Job: keep a robot's leg from sliding off its upper crank pin.

Measured outward from the pin's collar, the steel pin is 9.97 mm thick and 20 mm long. A roller's flange takes the first 3 mm and the acetal leg plate the next 11.8 mm; your part comes after that. An M6 screw in the pin's end has a flange 13.6 mm across and a head 3.3 mm high. The whole stack should keep 0.5 mm of end play.

The pin sits in an upright slot in the leg, 16.3 mm wide, and can shift 3 mm up or down in it. Bars along the leg's edges leave 45 mm between them, centred on the pin.

The pin turns in the leg at 20 rpm, and the leg pulls outward with 31 N. It runs dry, indoors. The part is in plain view with the shell off, so the screw head must not stand proud. Twenty a year.

This is a slow thrust washer that people see. Acetal slides dry on steel, and at twenty a year it is turned from bar. On the acetal leg it would run badly, but the screw's flange rubs the cap within 7 mm of the pin's axis and the leg only beyond 8 mm. So the cap stays with the leg and turns under the steel flange. Only the 3 mm shift rubs acetal on acetal, slowly and at about 0.1 MPa.

The diameter is 32 mm. It overlaps the 16.3 mm slot by almost 8 mm on each side, so the leg can't slip past, and it fits between the bars.

The floor is 20 - 3 - 11.8 - 0.5 = 4.7 mm thick. The screw therefore tightens on the pin's end, not on the cap, and the end play remains. A 10.2 mm bore turns freely on the pin.

A 14.5 mm recess takes the screw's flange. The flange holds the floor on a ring from about 11 to 13.6 mm across, roughly 50 mm², so 31 N gives 0.6 MPa.

The cap is 16 mm high, which leaves the screw head nearly 8 mm below the rim. The outer rim is rounded by 4 mm.

CAD program (FreeCAD, mm):

```python
"""Upper cap. z = 0 is its face on the leg, 14.8 outward from the pin's collar; +z points outward."""

import FreeCAD as App
import Part
from FreeCAD import Vector

LEAD_IN = 0.4
PIN_L = 20
END_PLAY = 0.5
BUSH_FLANGE_T = 3
UPPER_CAP_D = 32
UPPER_CAP_H = 16
CAP_RECESS, CAP_ROUND = 14.5, 4
CAP_BORE = 10.2
LEG_T = 11.8
CAP_FLOOR = PIN_L - BUSH_FLANGE_T - LEG_T - END_PLAY


def rims(part, d):
    circles = [e for e in part.Edges if isinstance(e.Curve, Part.Circle) and abs(e.Curve.Radius - d / 2) < 0.001]
    return sorted(circles, key=lambda e: e.Curve.Center.z)


d = UPPER_CAP_D
height = UPPER_CAP_H

knob = Part.makeCylinder(d / 2, height)
knob = knob.makeFillet(CAP_ROUND, [rims(knob, d)[-1]])
knob = knob.makeChamfer(LEAD_IN, [rims(knob, d)[0]])
knob = knob.cut(Part.makeCylinder(CAP_RECESS / 2, height - CAP_FLOOR, Vector(0, 0, CAP_FLOOR)))
knob = knob.cut(Part.makeCylinder(CAP_BORE / 2, height))
knob = knob.makeChamfer(LEAD_IN, [rims(knob, bore)[-1] for bore in (CAP_RECESS, CAP_BORE)])

result = knob
Part.show(result)
```
